Two of these carry the front-hinged plastic hood of an orchard machine, one 190 mm to each side of the middle. We need 400 a year. All sizes are from the hinge pin's axis, which runs across the machine.
- Pin: 8 mm, turning in this part.
- Steel floor: 241 mm below the pin, ending 22 mm ahead of it. Welding is possible.
- Hood nose: its outer face is 35 mm ahead of the pin and its lower edge 30 mm below it. The wall is 3 mm thick and leans back 3° toward its top.
- The hood opens forward by 93° and must then stay open unaided, resting on this part.
- The hood weighs 4 kg. Open, its centre of mass is about 210 mm ahead of the pin.
- Outdoors, with vibration.

When the hood opens, its nose wall turns level, 35 mm below the pin, and its lower edge swings to 32 mm behind the pin. The post must leave that path free and still hold the pin above it. A flat profile does both, so I cut it from 8 mm S235 by laser and weld its 100 mm foot to the floor.

A throat 41 mm high runs in under the pin to 53 mm behind it, which leaves 21 mm past the hood's edge. Below the throat a horn reaches 95 mm forward, its top 35 mm below the pin, exactly where the open nose lies. With the hood shut, the horn passes 24 mm under its edge. Each horn carries 20 N x 210/95 = 44 N, so no separate prop is needed. The pin's hole is 8.2 mm.

The model, in build123d:

```python
"""Hinge post. The hinge pin is the z axis; x points to the rear and y up. The hood's edge swings into its throat, and the open hood lies on its horn."""

from build123d import *

CUT = Mode.SUBTRACT
PIN_D = 8
BEAM_H = 100
BEAM_Z = 275
BEAM_TOP = BEAM_Z + BEAM_H / 2
DECK_T = 4
DECK_Z = BEAM_TOP + DECK_T
HINGE_Z = 570
HINGE_REACH = 35
HINGE_T = 8


def outline(points, plane=Plane.XY):
    """A sketch through points (x, y) or (x, y, corner radius)."""
    corners = [p[:2] for p in points]
    if sum(a[0] * b[1] - a[1] * b[0] for a, b in zip(corners, corners[1:] + corners[:1])) < 0:
        corners.reverse()
    with BuildSketch(plane) as shape:
        Polygon(*corners, align=None)
        for x, y, radius in (p for p in points if len(p) == 3):
            fillet(shape.vertices().sort_by_distance((x, y, 0))[0], radius)
    return shape.sketch


def plate(sketch, thickness, holes=(), slots=()):
    """A flat piece about z = 0 with holes (x, y, diameter) and slots (x, y, length, width, angle)."""
    with BuildSketch() as blank:
        add(sketch)
        for x, y, diameter in holes:
            with Locations((x, y)):
                Circle(diameter / 2, mode=CUT)
        for x, y, length, width, angle in slots:
            with Locations((x, y)):
                SlotOverall(length, width, rotation=angle, mode=CUT)
    extrude(blank.sketch, thickness / 2, both=True)


foot = DECK_Z - HINGE_Z
with BuildPart() as post:
    plate(outline([(-15, foot), (85, foot), (85, 13, 25), (-13, 13, 12), (-13, -13, 12), (53, -13, 8), (53, -54, 8), (-55, -54, 6), (-55, -HINGE_REACH, 4), (-95, -HINGE_REACH, 4), (-95, -70, 10), (-15, -120, 20)]), HINGE_T, [(0, 0, PIN_D + 0.2)])

result = post.part
```
